Fitters reach two drive belts in a robot's elbow through a window, to lead them over their pulleys and gauge their tension, and between visits a lid keeps chips and coolant splashes out. The window is 76 × 42 mm with 11 mm corners in a flat machined face, and the face has two M5 threads, 9 mm deep, 92 mm apart on the window's long centre line. Nothing loads the lid apart from a careless hand, and 1,500 are needed a year.

A flat plate does this job. Mild steel sheet 2 mm thick is stiff enough to lie flat between two screws 92 mm apart, and laser cutting makes outline and holes in one pass without a tool to pay for.

The plate measures 108 × 52 mm. It overlaps the window by 5 mm along its long sides and by 16 mm at the ends, where the screws need the room. The 5.5 mm holes give the M5 screws some play, since the lid's exact place doesn't matter. An M5 × 10 reaches 8 mm into the 9 mm thread. Corners of 6 mm radius are kinder to hands and hold paint better than sharp ones; the edges are tumbled before painting for the same reason.

The model, in CadQuery:

```python
"""Belt lid."""

import cadquery as cq

result = (
    cq.Workplane("XY")
    .box(108, 52, 2, centered=(True, True, False))
    .edges("|Z")
    .fillet(6)
    .faces(">Z")
    .workplane(origin=(0, 0, 2))
    .pushPoints([(-46, 0), (46, 0)])
    .hole(5.5)
)
```
